Design the pinion that a servo motor uses to turn a robot on its base. Count from the shoulder of the motor's shaft: the shaft is 35 mm across and 48 mm long, with a 10 mm parallel key and an M8 thread in its end. The mating wheel has 84 teeth of module 2.5, lies from 23 to 47 mm and has its axis 135 mm away. At peak the pinion passes on 66 N m, in both directions, at up to 3,000 rpm in grease. The mesh may have no more than 0.2 mm of backlash, yet must run free with its centres 0.21 mm too close. A round room 78 mm across surrounds it. Output is 300 a year.

The centre distance leaves 270/2.5 − 84 = 24 teeth. The tooth force is 66/0.03 = 2.2 kN, which bends the teeth with about 2,200/(24 × 2.5 × 0.34) = 108 MPa. Wear matters more, as the robot reverses all day, so I take quenched and tempered 42CrMo4 with induction-hardened teeth.

The teeth are 28 mm wide and overlap the wheel by 2 mm at each end, so an axial error costs no contact. Behind them the hub is 52 mm across, below the 53.75 mm root circle, and the hob runs out over it. Between the keyway's corners and the tooth root 5.5 mm of steel remains.

Each tooth is thinned by 0.1 mm. With a wheel cut the same way, the mesh runs free until the centres are 0.2/(2 × tan 20°) = 0.27 mm too close. The pinion is 49 mm long and stands 1 mm past the shaft, so the end screw's washer clamps it and not the shaft.

The model, in FreeCAD:

```python
"""J1 pinion."""

import math
import FreeCAD as App
import Part
from FreeCAD import Vector


def polar(radius, angle, x=0, y=0):
    return x + radius * math.cos(math.radians(angle)), y + radius * math.sin(math.radians(angle))


BACKLASH = 0.1  # of each gear: a mesh runs free with its centres 0.27 too close, and fits, set-up and hardening take 0.21 at most; 0.1 at the tool from J1

# AC servo motor 180 frame, 400 V 5.5 kW 35 N m
MOTOR_SHAFT = 35
MOTOR_COLLAR = 18  # flange face to the shaft's shoulder
MOTOR_TIP = 66  # flange face to the shaft's end
MOTOR_KEY = (10, 3.3)  # DIN 6885: width, and depth in the hub

GEAR_MODULE = 2.5
GEAR_TEETH = 24
GEAR_WIDTH = 28
GEAR_RADIUS = GEAR_MODULE * GEAR_TEETH / 2
J1_PINION_HUB = 52
KEY_PLAY = 0.06  # a hub's keyway is D10, the sliding fit of DIN 6885; the end screw clamps the hub
GEAR_PROUD = 1  # hubs stand over the shaft's end, so that the end washer clamps them
C = 0.5  # chamfer on small edges

hub_length = MOTOR_TIP - MOTOR_COLLAR + GEAR_PROUD


def keyway(start, end):
    """DIN 6885 keyway toward +x."""
    width, depth = MOTOR_KEY
    width += KEY_PLAY
    return Part.makeBox(MOTOR_SHAFT / 2 + depth, width, end - start, Vector(0, -width / 2, start))


def spline(points):
    curve = Part.BSplineCurve()
    curve.interpolate(points)
    return curve.toShape()


def tooth_gaps(start, end):
    """The gaps of an involute spur gear of 20 degrees, the first on +x."""
    pressure = math.radians(20)
    base = GEAR_RADIUS * math.cos(pressure)
    root = GEAR_RADIUS - 1.25 * GEAR_MODULE
    tip = GEAR_RADIUS + 1.2 * GEAR_MODULE

    def involute(angle):
        return math.tan(angle) - angle

    def half(r):
        return math.degrees(math.pi / (2 * GEAR_TEETH) + BACKLASH / (2 * GEAR_RADIUS) - involute(pressure) + involute(math.acos(min(base / r, 1))))

    blend = 0.15 * GEAR_MODULE
    radii = [root + blend + (tip - root - blend) * k / 4 for k in range(5)]
    upper, lower = ([Vector(*polar(r, s * half(r)), start) for r in radii] for s in (1, -1))
    feet = [Vector(*polar(root, s * (half(radii[0]) - math.degrees(0.8 * blend / root))), start) for s in (1, -1)]
    edges = [
        spline(lower),
        Part.makeLine(lower[-1], upper[-1]),
        spline(upper),
        Part.makeLine(upper[0], feet[0]),
        Part.makeLine(feet[0], feet[1]),
        Part.makeLine(feet[1], lower[0]),
    ]
    gap = Part.Face(Part.Wire(edges)).extrude(Vector(0, 0, end - start))
    return [gap.rotated(Vector(0, 0, 0), Vector(0, 0, 1), 360 * k / GEAR_TEETH) for k in range(GEAR_TEETH)]


def pinion_profile(hub_d):
    """Outside and bore of a pinion's blank; z = 0 lies on the shaft's shoulder."""
    length, r, tip = hub_length, MOTOR_SHAFT / 2, GEAR_RADIUS + GEAR_MODULE
    outside = [(hub_d / 2 - C, 0), (hub_d / 2, C), (hub_d / 2, length - GEAR_WIDTH), (tip - C, length - GEAR_WIDTH), (tip, length - GEAR_WIDTH + C), (tip, length - C), (tip - C, length)]
    return outside, [(r + C, length), (r, length - C), (r, C), (r + C, 0)]


outside, bore = pinion_profile(J1_PINION_HUB)
points = [Vector(r, 0, z) for r, z in outside + bore]
blank = Part.Face(Part.makePolygon(points + points[:1])).revolve(Vector(0, 0, 0), Vector(0, 0, 1), 360)

part = blank.cut(tooth_gaps(hub_length - GEAR_WIDTH - 1, hub_length + 1))
part = part.cut(keyway(0, hub_length))

result = part
Part.show(result)
```
